- Drives the hinged cover of a heated slide, and must hold it anywhere without current.
- It sits on a stepper's plain 5 mm shaft, which ends 15 mm above the motor's face. The motor's case and base take the first 2 mm.
- The shaft also stands 5 mm out of the motor's back, so it can be supported there.
- Mating wheel: brass, module 0.5, 24 teeth, 5 mm wide. The teeth lean 3.6 degrees, right-handed, to suit a right-hand worm. Its axis crosses 10 mm from the shaft's axis, 12 mm above the motor's face.
- Motor torque 0.09 N m; rated torque at the wheel 0.3 N m. The motor has a thrust bearing for the worm's push.
- Room: 11 mm across, and no higher than 17 mm above the motor's face.
- Steam and buffer reach it now and then.
- 7,200 a year.

The wheel's pitch radius is 6 mm, so 4 mm of the 10 are left for the worm: a pitch diameter of 8. With a single start the lead is 1.57 mm and the lead angle 3.6 degrees. That is under the friction angle of steel on brass, about 7, so the cover cannot drive the motor back.

Free-cutting 303 stainless resists the damp and lets one chucking turn, ream and thread the piece. Steel against brass also puts the wear on the wheel.

The worm is 8.5 mm long and ends flush with the shaft. That leaves 3 mm of thread above the wheel's axis and 5.5 below. At 0.3 N m the thread pushes with 0.3 / 0.006 = 50 N.

A set screw would find only 0.9 mm of wall under the thread, so the bore is 4.98 and pressed on. This fit is heavy and may stretch the bore past yield. The shaft's rear end must stand on an anvil, and the fit needs a test.

The part in FreeCAD (millimetres):

```python
"""Worm. The motor's face lies at z = 6, and its shaft ends at z = 21."""

import math
import FreeCAD as App
import Part
from FreeCAD import Vector


def row(first, pitch, count):
    return [first + k * pitch for k in range(count)]


MOTORS = {  # NEMA 11, 14, 17 and 23 faces: side, length, hole square, thread, pilot, shaft, shaft length
    11: (28, 40, 23, 2.5, 22, 5, 15),
    14: (35, 20, 26, 3, 22, 4, 14),
    17: (42, 38, 31, 3, 22, 5, 20),
    23: (57, 76, 47.14, 4, 38.1, 6.35, 27),
}
PRESSURE = math.radians(20)
WORM_MODULE, WORM_D, WORM_Z, WORM_PLAY = 0.5, 8, (12.5, 21), 0.03
WORM_LEAD = math.pi * WORM_MODULE
WHEEL_TEETH = 24
COVER_AXIS = (-(WORM_D + WORM_MODULE * WHEEL_TEETH) / 2, 18)


def make_worm():
    tip, root = WORM_D / 2 + WORM_MODULE, WORM_D / 2 - 1.25 * WORM_MODULE
    first = COVER_AXIS[1] - 4 * WORM_LEAD
    gap = [Vector(r, 0, side * (WORM_LEAD / 4 + WORM_PLAY / 2 + (r - WORM_D / 2) * math.tan(PRESSURE)))
           for r, side in ((root, -1), (tip + 0.1, -1), (tip + 0.1, 1), (root, 1))]
    path = Part.Wire(Part.makeHelix(WORM_LEAD, WORM_LEAD, WORM_D / 2).Edges)
    groove = path.makePipeShell([Part.makePolygon(gap + gap[:1])], True, True)
    groove.rotate(Vector(0, 0, 0), Vector(0, 0, 1), -90)

    length = WORM_Z[1] - WORM_Z[0]
    worm = Part.makeCylinder(tip, length, Vector(0, 0, WORM_Z[0]))
    for z in row(first, WORM_LEAD, 8):
        worm = worm.cut(groove.translated(Vector(0, 0, z)))
    bore = (MOTORS[11][5] - 0.02) / 2  # pressed on the motor's shaft
    return worm.cut(Part.makeCylinder(bore, length, Vector(0, 0, WORM_Z[0])))


result = make_worm()
Part.show(result)
```
